Design the block that carries the foot of a vertical lifting screw and the motor that turns it. The screw's axis is the datum.

- **Above:** a flanged bearing unit, flange 63 mm across, spigot 40 mm in diameter and 17 mm long, four M5 screws on a 50 mm circle. Its turning sleeve, 24 mm across, reaches 22 mm below the flange.
- **Below:** a gearmotor with a 60 mm square face, a pilot 40 mm in diameter and 3 mm high, and four M5 threads on a 70 mm circle, at 45° to the bearing unit's screws.
- **Support:** two 20 mm pillars at x = ±52, each with an M8 thread in its top.

A moving tube passes at y = +42. Thrust is 1,000 N in normal use and 2,000 N at peak, downward. The place is dry and enclosed. Twenty a year.

Bearing and motor must share one axis, so both locate in a single 40 mm bore that runs right through. I mill the block from aluminium 6061-T6, on both sides, and anodise it.

Height is 30 mm: the sleeve takes 22 and the motor pilot 3, which leaves 5 mm between the turning parts. The width of 64 mm just covers the 63 mm flange and stays 10 mm off the passing tube. The length of 130 mm leaves 6 mm of metal outside the M8 counterbores.

The motor's screws go in from above, in counterbores 13 mm deep. Their heads would otherwise foul the edge of the bearing flange. So the motor is fitted first.

At 2,000 N over the 104 mm between pillars, bending is 52 N m. Across the bore, with the M5 holes counted as running right through, 14 mm of width is left: 2,100 mm³ and 25 MPa.

The model, in FreeCAD:

```python
"""Lift bearing block."""

import FreeCAD as App
import Part
from FreeCAD import Vector
import math

PITCH = {2.5: 0.45, 3: 0.5, 4: 0.7, 5: 0.8, 6: 1, 8: 1.25, 10: 1.5, 12: 1.75}
CLEAR = {2.5: 2.9, 3: 3.4, 4: 4.5, 5: 5.5, 6: 6.6, 8: 9, 10: 11}
COUNTERBORE = {2.5: 5, 3: 6, 4: 8, 5: 9.5, 6: 11, 8: 14}
LEAD_IN = 0.5
LIFT_BLOCK = (130, 64, 30)
PILLAR_X = 52


def polar(radius, angle):
    return radius * math.cos(math.radians(angle)), radius * math.sin(math.radians(angle))


def spots(points, z=0):
    return [Vector(x, y, z) for x, y in points]


def circle_of(diameter, count, start=0):
    return [polar(diameter / 2, start + 360 * k / count) for k in range(count)]


def drill(shape, at, diameter, depth):
    for point in at:
        shape = shape.cut(Part.makeCylinder(diameter / 2, depth, point - Vector(0, 0, depth)))
    return shape


def tap(shape, at, m, depth, blind=False):
    shape = drill(shape, at, m, depth)
    if blind:
        shape = drill(shape, at, round(m - PITCH[m] + 0.01, 1), depth + 2 * PITCH[m])
    return shape


def clear(shape, at, m, depth, sink=0):
    shape = drill(shape, at, CLEAR[m], depth)
    if sink:
        shape = drill(shape, at, COUNTERBORE[m], sink)
    return shape


def bore(shape, at, diameter, depth):
    """A seat with its lead-in."""
    shape = drill(shape, [at], diameter, depth)
    return shape.cut(Part.makeCone(diameter / 2 - LEAD_IN, diameter / 2 + LEAD_IN, 2 * LEAD_IN,
                                   at - Vector(0, 0, 2 * LEAD_IN)))


length, width, height = LIFT_BLOCK
p = Part.makeBox(length, width, height, Vector(-length / 2, -width / 2, 0))
p = p.makeFillet(6, [e for e in p.Edges if e.BoundBox.ZLength > height / 2])
p = bore(p, Vector(0, 0, height), 40, height)  # FK15 support unit above, the gearmotor's pilot below
p = tap(p, spots(circle_of(50, 4), height), 5, 12, blind=True)
p = clear(p, spots(circle_of(70, 4, 45), height), 5, height, 13)
p = clear(p, spots([(-PILLAR_X, 0), (PILLAR_X, 0)], height), 8, height, 12)

result = p.removeSplitter()
Part.show(result)
```
